- Purpose: cross-member under an oven's mouth, which also carries the right-hand hinge of the drop-down door.
- Axes: x = 0 at the middle of the mouth; y = 0 at the front edge of the cavity walls, positive backwards; z = 0 at the worktop.
- Oven floor: top at z 37. Its front flange has its face at y 3.5, with threads for 3 mm screws at x 0 and ±135, z 30.
- Base plate below: top at z 20.5.
- Hinge: axis along x at y -9.5, z 27. A 5 mm pin enters from the right. The door's edge is at x 173.5 and the pin's head begins at x 176.5.
- Left limit: another piece stands at x -173.8.
- Right limit: forward of y 0, the side of the control panel stands at x 176, with a notch for the pin's head.
- Load: about 60 N downwards on the hinge when someone leans on the open door, its own weight included.
- Yearly need: 100,000.
- Warm, with crumbs and drips.

One strip of sheet can be both cross-member and hinge bracket, which saves a joint at the loaded corner. It is galvanised steel, 1.2 mm thick, from a progressive die.

The upright web lies against the floor's flange and fills the height from the base to z 37. Its left end stops at x -173.3, 0.5 mm from the neighbour. Along the bottom, two flanges turn back 13 mm and rest on the base plate, which stiffens the web. The 20 mm gap between them is where the piece hangs on the strip while it is bent.

At the right end the web turns forward into an ear between x 174.5 and 175.7, inside the 2.5 mm between door and control panel. Its 5.3 mm hole lets the pin turn freely. The ear is 14.1 mm high. With 60 N about 12 mm in front of the web, it sees 720 Nmm / 40 mm³ = 18 MPa.

Three 3.4 mm holes take the floor's screws.

CAD program (CadQuery, mm):

```python
"""Sill. Here y = 0 is the back face of the web, which stands at y 3.5 in the oven; x and z are the oven's."""

import math

import cadquery as cq

WIDTH = 450
FOOT_H = 20
TRIM_W = 23
FASCIA_W = 75
RECESS = (WIDTH - TRIM_W - FASCIA_W) / 2  # half the room for the door
T = 0.5
SILL_T = 1.2
FLANGE = 13
SMALL_CLEAR = 3.4
FLOOR_Z = 37
BASE_Z = FOOT_H + T
SILL_Y, SILL_SCREWS = 3.5, [(x, 30) for x in (-135, 0, 135)]
SILL_GAP = 20
HINGE_Y = -9.5
HINGE_Z = 27
PIN_D = 5
EAR_X = RECESS - 0.3  # the door is located on the left and grows toward this ear
X, Y, Z = cq.Vector(1, 0, 0), cq.Vector(0, 1, 0), cq.Vector(0, 0, 1)


def flange(corner, web, leg, length, height=FLANGE, t=T):
    """A square bend of outer radius 2 t, with its leg; web and leg run from the middle of the outside corner."""
    r = 2 * t
    outer = r - r * math.sqrt(0.5)
    inner = r - (r - t) * math.sqrt(0.5)
    return (
        cq.Workplane(cq.Plane(corner, web, web.cross(leg)))
        .moveTo(r, 0)
        .lineTo(r, t)
        .threePointArc((inner, inner), (t, r))
        .lineTo(t, height)
        .lineTo(0, height)
        .lineTo(0, r)
        .threePointArc((outer, outer), (r, 0))
        .close()
        .extrude(length / 2, both=True)
        .faces(cq.selectors.DirectionMinMaxSelector(leg))
        .edges(cq.selectors.ParallelDirSelector(web))
        .fillet(2)
    )


height = FLOOR_Z - BASE_Z - 2 * SILL_T
middle, foot = FLOOR_Z - height / 2, EAR_X - 3 * SILL_T - SILL_GAP / 2

sheet = (
    cq.Workplane("XZ", origin=(0, 0, middle))
    .rect(2 * EAR_X - 4 * SILL_T, height)
    .extrude(SILL_T)
)
for s in (-1, 1):  # foot flanges that stiffen it
    sheet = sheet.union(flange((s * (foot + SILL_GAP) / 2, -SILL_T, BASE_Z), Z, Y, foot, t=SILL_T))
sheet = sheet.union(
    flange((EAR_X, 0, middle), -X, -Y, height, SILL_Y - HINGE_Y + 6.5, SILL_T)
)  # the right hinge ear

pin_hole = (
    cq.Workplane("YZ", origin=(EAR_X, HINGE_Y - SILL_Y, HINGE_Z))
    .circle((PIN_D + 0.3) / 2)
    .extrude(3, both=True)
)
screw_holes = (
    cq.Workplane("XZ")
    .pushPoints(SILL_SCREWS)
    .circle(SMALL_CLEAR / 2)
    .extrude(3, both=True)
)

result = sheet.cut(pin_hole).cut(screw_holes)
```
